A robot's shoulder motor must come out through its bulkhead with a 60.7 mm gear component still on the shaft. The bulkhead's bore is therefore much larger than the motor's pilot. Design the piece that fills the difference, centres the motor and keeps the gear grease in. It leaves with the motor.

From the motor's flange face:

- Motor pilot: 50 mm across, 2.5 mm high.
- Bulkhead bore: 63 H7, from 0 to 10.5 mm, with a 0.5 mm lead-in at the motor's side. The reducer begins beyond it.
- A hub 28 mm across turns on the axis from 5 mm onward.
- Seal: an O-ring of 60 × 1.5 mm in the bore; nothing slides in service.
- The motor's own screws take torque and weight.
- Quantity: 300 a year.

What matters is that the inside and outside run true to each other, because any error there shifts the motor from the reducer's axis. I turn bore, outside and groove in one chucking from 6061, the outside to h7 and the bore to H7. The ring is then bonded on the motor's pilot, so it can't stay behind in the bulkhead when the motor is drawn out.

It is 9 mm long and ends 1.5 mm inside the bore, short of the reducer. The 50 mm bore runs straight through, well clear of the 28 mm hub.

The O-ring groove is 2.2 mm wide with a root of 60.6 mm. In the 63 mm bore that leaves 1.2 mm for a 1.5 mm cord, a squeeze of 20 %. The groove starts 5.2 mm from the flange, clear of the bore's lead-in. The edges have 0.4 mm chamfers, which help the ring to enter.

The part in build123d (millimetres):

```python
"""J2 pilot ring. Bonded on the motor's pilot, it fills a bore through which the wave generator leaves with the motor."""

from collections import namedtuple
from build123d import *

Ring = namedtuple("Ring", "count m circle start", defaults=[0])
Turned = namedtuple("Turned", "outer inner edge", defaults=[(), 0.4])  # steps of (diameter, length) from z = 0
Motor = namedtuple("Motor", "side stator brake rotor_d rotor_length shaft_d shaft_length pilot_d bolts")
SLIP = 0.01
SERVO_600 = Motor(60, 82, 30, 32, 58, 14, 20, 50, Ring(4, 4, 70, 45))
J2_PILOT = Turned(((63 - SLIP, 9),), ((SERVO_600.pilot_d, 9),))
J2_PILOT_GROOVE = (60.6, 5.2, 2.2)


def length_of(shape):
    return sum(length for _, length in shape.outer)


def revolved(points, edge=0):
    """A solid round z from a half section of (radius, z); edge rounds its corners."""
    with BuildPart() as solid:
        with BuildSketch(Plane.XZ) as section:
            with BuildLine():
                Polyline(*dict.fromkeys(points), close=True)
            make_face()
            if edge:
                fillet([corner for corner in section.vertices() if corner.X > edge], edge)
        revolve(axis=Axis.Z)
    return solid.part


def stepped(steps, edge, inside=False):
    """The (radius, z) corners along stepped diameters, with every standing edge chamfered."""
    sign, z, points = -1 if inside else 1, 0, []
    for k, (d, length) in enumerate(steps):
        for other, end, way in ((k - 1, z, 1), (k + 1, z + length, -1)):
            proud = not 0 <= other < len(steps) or sign * (d - steps[other][0]) > 2 * edge
            points += [(d / 2 - sign * edge, end), (d / 2, end + way * edge)][::way] if proud else [(d / 2, end)]
        z += length
    return points


def turned(shape):
    bore = stepped(shape.inner, shape.edge, inside=True) or [(0, 0), (0, length_of(shape))]
    return revolved(stepped(shape.outer, shape.edge) + bore[::-1])


def tube(outside, bore, length):
    with BuildPart() as sleeve:
        with BuildSketch():
            Circle(outside / 2)
            Circle(bore / 2, mode=Mode.SUBTRACT)
        extrude(amount=length)
    return sleeve.part


root, start, width = J2_PILOT_GROOVE
with BuildPart() as pilot:
    add(turned(J2_PILOT))
    add(Pos(0, 0, start) * tube(root + 5, root, width), mode=Mode.SUBTRACT)

result = pilot.part
```
